Where a door closer's forearm crosses its main arm, something must hold the forearm up so that the two never rub.

- It slips over a 9.88 mm upright pin that stands on the main arm, a flat bar 21 mm wide whose end is 10.5 mm past the pin.
- The forearm's eye rests on it. The eye's rim is 13.95 mm inside and 17.4 mm outside, and turns as the door moves.
- Next to the eye, the forearm is a flattened tube that hangs 2.3 mm below the eye's lower edge. It may tilt by about a degree.
- It carries only the forearm's weight.
- 200,000 a year, for use indoors.

The height follows from the flattened tube. It hangs 2.3 mm below the eye, so a 5 mm spacer leaves 2.7 mm above the main arm, enough for the tilt.

The bore is 10.1 mm, loose on the pin. The outside is 16.5 mm, inside the width of the bar, and bevels to 15 mm over the top 1.5 mm. The top face still reaches past the eye's 13.95 mm bore, so the rim has a ring to rest on.

With so little load, the process decides the material. The ring is upset from C10C wire with a thin web, which is then pierced out, so little metal is lost. It is tumbled and zinc-plated.

The model, in FreeCAD:

```python
"""Spacer."""

import FreeCAD as App
import Part
from FreeCAD import Vector

SPACER_D, SPACER_T, SPACER_NECK, SPACER_STEP, SPACER_BORE = 16.5, 5, 15, 1.5, 10.1


def turned(*outline):
    """A solid of revolution about z, from the (diameter, z) corners of its outline."""
    points = [Vector(d / 2, 0, z) for d, z in outline]
    face = Part.Face(Part.makePolygon(points + points[:1]))
    return face.revolve(Vector(0, 0, 0), Vector(0, 0, 1), 360)


spacer = turned(
    (SPACER_BORE, 0),
    (SPACER_D, 0),
    (SPACER_D, SPACER_T - SPACER_STEP),
    (SPACER_NECK, SPACER_T),
    (SPACER_BORE, SPACER_T),
)

result = spacer
Part.show(result)
```
